A hinged door closes half the front of a sheet-steel box, and a removable cover closes the rest. Design the piece that spans the opening under the cover's inner edge and takes two of its screws.

Measure x up from mid-height, y along the box and z out from its back.

- Box walls: inside faces at x ±111.1, front edges at z 168.
- Cover: underside at z 168, starting at y 280. Its M4 screws are at x ±96, y 298.
- Transformer: it goes in after your piece. It is lowered through the opening beyond y 314, then slides back underneath, filling x ±86 up to z 155.

People work a rocker on the cover with a hookstick, at up to 100 N. The hall is dry and dusty. We build 500 boxes a year, with one piece in each.

This piece bridges 222.2 mm between two walls and must leave the transformer its way in. A shallow channel does that: a flat web 22 mm wide, flush with the box's front edges, and a 20 mm leg at each end that lies on the wall for spot welds.

The web runs from y 287 to 309, so 5 mm remain before the transformer's opening. Its underside is at z 165.7, nearly 11 mm above the transformer as that slides beneath.

It is laser cut and bent from 2.28 mm DC01, spot welded into the box while bare, then powder coated with the box, the threads masked. Clinched M4 nuts sit in 5.4 mm holes, since the cover's screws can only be reached from outside. If these two screws took the whole 100 N, each would load the web with 50 × 15.1 = 755 Nmm. On (22 − 5.4) × 2.28² / 6 = 14.4 mm³ beside the hole that is 52 MPa.

The model, in OpenSCAD:

```openscad
// Rail. Its origin, the middle of the web's front face, lies at x 0, y 298, z 168 in the box.

$fn = 96;

WALL = 1.9;
LINK = 2.28;
CLINCH = 5.4;  // hole for an M4 clinch nut
HEIGHT = 226;
INNER = HEIGHT / 2 - WALL;
RAIL_NUT = 96;
WIDTH = 22;
LEG = 20;
eps = 0.01;

// Upright block, rounded at its two top corners.
module arch(half, bottom, top, r) {
    hull() {
        for (side = [-1, 1])
            translate([side * (half - r), top - r])
                circle(r);
        translate([-half, bottom])
            square([2 * half, 1]);
    }
}

// Section of a bent strip, with an inner bend radius equal to its thickness.
module channel(half, height, t) {
    difference() {
        arch(half, -height, 0, 2 * t);
        arch(half - t, -height - eps, -t, t);
    }
}

module holes(places, d) {
    for (place = places)
        translate([place[0], place[1], -LINK - 1])
            cylinder(d = d, h = LINK + 2);
}

module rail() {
    difference() {
        rotate([90, 0, 0])
            linear_extrude(WIDTH, center = true)
                channel(INNER, LEG, LINK);
        holes([[-RAIL_NUT, 0], [RAIL_NUT, 0]], CLINCH);
    }
}

rail();
```
